Needed: the pivot through which a link drives one jaw of a robot's claw. The jaw is two 1 mm plates, 4.4 mm apart, and this piece stands between them. An M2 x 3 screw enters it from outside each plate. Heights below are from the lower plate's inner face.

The link is 1 mm thick with a 3.5 mm hole. It must turn freely close under the upper plate, however hard the screws are tightened, and pushes or pulls with up to 34 N. A servo's disc turns nearby: between heights 2.0 and 3.2 mm its edge comes to 2.7 mm from this piece's axis, and the link must pass above it. Make 600 a year.

The screws must clamp something solid, so the bush itself fills the 4.4 mm between the plates and the link runs on a neck at its top. The neck is 1.2 mm long for a 1 mm link, and 3.44 mm in diameter for 0.06 mm of play. Tightening the screws can't change either.

Below it the body is 4.5 mm in diameter. That gives the link a 0.5 mm ledge to rest on and still clears the disc by 2.7 - 2.25 = 0.45 mm. The ledge is at 3.2 mm, level with the disc's top.

It is tapped M2 right through. Each screw reaches in 2 mm, so their tips stay 0.4 mm apart.

I turn it from C360 brass, which cuts cleanly, with neck, shoulder and thread in one chucking so that they share an axis. It is then nickel plated, so the aluminium link runs on nickel. At 34 N the link presses on the neck with 34 / (3.44 x 1) = 10 MPa.

The model, in FreeCAD:

```python
"""Jaw bush."""

import FreeCAD as App
import Part
from FreeCAD import Vector

SHEET = 1.0
M2 = 2.0
BREAK = 0.1
EAR_T = 1.6
SHIN_GAP = 6.0
SHORT_SPACER = SHIN_GAP - EAR_T  # length of the spacers that hold the jaw's plates apart
JAW_GAP = SHORT_SPACER
JAW_PLAY = 0.1
BUSH_D, BUSH_SEAT, BUSH_PLAY = 4.5, 3.5, 0.06
BUSH_NECK = SHEET + 2 * JAW_PLAY


def bush(length, thread):
    """Tapped through; a link turns on the neck at its upper end."""
    shoulder = length - BUSH_NECK
    piece = Part.makeCylinder(BUSH_D / 2, shoulder)
    neck = Part.makeCylinder((BUSH_SEAT - BUSH_PLAY) / 2, BUSH_NECK, Vector(0, 0, shoulder))
    hole = Part.makeCylinder(thread / 2, length + 2, Vector(0, 0, -1))
    piece = piece.fuse(neck).cut(hole).removeSplitter()
    ends = [e for e in piece.Edges
            if isinstance(e.Curve, Part.Circle)
            and (abs(e.CenterOfMass.z) < 1e-4 or abs(e.CenterOfMass.z - length) < 1e-4)]
    return piece.makeChamfer(BREAK, ends)


def make_jaw_bush():
    """Screwed between a jaw's plates."""
    return bush(JAW_GAP, M2)


result = make_jaw_bush()
Part.show(result)
```
